In a brace's ankle joint, a cam on the foot's stirrup drives an oil damper that slows the toe's fall. One small part passes the push from cam to damper.

Distances run along the damper's bore from the ankle pivot, which the bore's axis crosses.
- Bore: 7.3 mm diameter, with a floor at 18 mm. Below the floor it opens into a slot 4.5 mm wide between two cheeks.
- Damper rod: 2.5 mm diameter, its tip at 31.5 mm when extended; 5 mm of stroke; up to 670 N. It must see no side load.
- Cam: 3 mm thick, hardened, a circle of 13.93 mm radius. Its centre is 9.75 mm from the pivot and swings from 25 to 45 degrees above the line square to the bore.
- 20 degrees of toe fall must use about 4 mm of stroke.
- Greased; five million steps. 100 a year.

The cam's centre swings about a mean of 35 degrees, so I slope the contact face at 35 degrees. The cam then pushes square on it, and 20 degrees of fall move the part 4.1 mm.

The slope costs a side thrust of 670 x tan 35 = 470 N. A round body, 7.15 mm in diameter and 13.5 mm long, takes that on the bore's wall, so the rod is only pressed endwise.

Below the body a tongue 4.2 mm thick runs between the cheeks with 0.3 mm of play. It keeps the slanted face turned toward the cam. The step above it rests on the bore's floor.

The face carries 670 / cos 35 = 820 N on a 3 mm line, about 830 MPa. That calls for 420 stainless, turned, with tongue and slope milled, then hardened to 52 HRC.

CAD program (CadQuery, mm):

```python
"""Ankle tappet. Takes the cam's side thrust off the damper's rod. Its tongue runs between the two cheeks, and keeps it from turning."""

import math
import cadquery as cq

ANKLE_RANGE = 20
CAM_AT, CAM_SLOPE = 17, 35       # where the stirrup's cam meets the tappet at half stroke, and the slope of the tappet's face
TAPPET_D, TAPPET_SEAT, TAPPET_L, TAPPET_TIP, TONGUE_T = 7.15, 18, 13.5, 13.2, 4.2

CAM_R, CAM_THROW = CAM_AT * math.cos(math.radians(CAM_SLOPE)), CAM_AT * math.sin(math.radians(CAM_SLOPE))
TAPPET_FACE = (CAM_R - CAM_THROW * math.sin(math.radians(ANKLE_RANGE / 2))) / math.cos(math.radians(CAM_SLOPE))


def tappet_blank():
    """Its shoulder is z = 0."""
    tip = TAPPET_TIP - TAPPET_SEAT
    return (
        cq.Workplane("XY", origin=(0, 0, tip))
        .circle(TAPPET_D / 2)
        .extrude(TAPPET_L - tip)
        .faces(">Z")
        .chamfer(0.4)
    )


def tappet_face(x):
    return x, TAPPET_FACE - TAPPET_SEAT + x * math.tan(math.radians(CAM_SLOPE))


tongue_y = (TONGUE_T + TAPPET_D) / 2
tongue_sides = (
    cq.Workplane("XY")
    .pushPoints([(0, -tongue_y), (0, tongue_y)])
    .rect(2 * TAPPET_D, TAPPET_D)
    .extrude(-TAPPET_SEAT)
)
below_face = (
    cq.Workplane("XZ")
    .polyline([tappet_face(-TAPPET_D), (TAPPET_D, -TAPPET_SEAT), tappet_face(TAPPET_D)])
    .close()
    .extrude(TAPPET_D, both=True)
)

result = tappet_blank().cut(tongue_sides).cut(below_face)
```
